In a worm drive that aims a horn, a plate joins the stepper motor to the gear box, closes the box's end and supports the worm's motor end.

All sizes are from the worm's axis and the box's end face.

- Box: its opening reaches up to 18 mm to either side of the axis. M4 threads lie 25 mm to each side. The end face is 34 mm high, and the plate may stand out above and below it.
- Worm: a 15 mm journal ends 6 mm outside the box. It runs in a 15 x 24 x 5 ball bearing, from 1 to 6 mm, and is free to slide in it.
- Motor: NEMA 23, with a pilot of 38.1 mm, 1.6 high, and four M5 holes on a 47.14 mm square in a 5 mm flange. It must lie flat on the plate.

The bearing takes about 250 N sideways, which must stay off the motor's shaft. Grease must stay in. 60 a year.

Bearing and motor pilot have to share one axis, so I mill both seats from the same side in one set-up. The plate is 6061-T6, 64 x 58 x 8 mm, and black anodised.

From the motor's side there is first a pilot recess of 38.15 mm, 2 mm deep. Below it, a 23.99 mm seat holds the bearing with a light press. A 1 mm lip with a 21 mm hole stops the bearing on the box's side. The worm's side force then goes through the bearing into the plate, and the motor only has to turn the worm.

Four M5 threads on the 47.14 mm square hold the motor. The two M4 screws into the box are countersunk, as their heads lie under the motor's flange. The 64 x 58 mm outline covers the box's opening and leaves metal round the motor's threads. Flange sealant between plate and box keeps the grease in. The bearing is open and lets grease through, so the motor's flange must be bedded on sealant too.

The model, in CadQuery:

```python
"""Motor plate. NEMA 23: pilot 38.1, holes 47.14 apart. A 6802 in line with the pilot keeps the tooth force off the motor's shaft"""

import cadquery as cq

SIDES = (-1, 1)
MOTOR_PLATE_T = 8
STEPPER_HOLES = 47.14
THREAD = {3: (0.5, 3.4), 4: (0.7, 4.5), 5: (0.8, 5.5), 6: (1, 6.6), 8: (1.25, 9), 10: (1.5, 11)}


def countersink(body, spots):
    """For ISO 10642 M4."""
    return body.pushPoints(spots).cskHole(THREAD[4][1], 2 * 4.5, 90)


PLATE_SCREWS = [(side * 25, 0) for side in SIDES]
MOTOR_PILOT, MOTOR_PILOT_DEEP, PLATE_SEAT, PLATE_SHOULDER, PLATE_SIZE = 38.15, 2, 23.988, 1, (64, 58)

plate = (
    cq.Workplane("XY")
    .box(*PLATE_SIZE, MOTOR_PLATE_T, centered=(True, True, False))
    .faces(">Z")
    .workplane(origin=(0, 0, MOTOR_PLATE_T))
    .pushPoints([(0, 0)])
    .hole(MOTOR_PILOT, MOTOR_PILOT_DEEP)
    .pushPoints([(0, 0)])
    .cboreHole(21, PLATE_SEAT, MOTOR_PLATE_T - PLATE_SHOULDER)
    .rarray(STEPPER_HOLES, STEPPER_HOLES, 2, 2)
    .hole(5)
)
plate = countersink(plate, PLATE_SCREWS)

result = plate
```
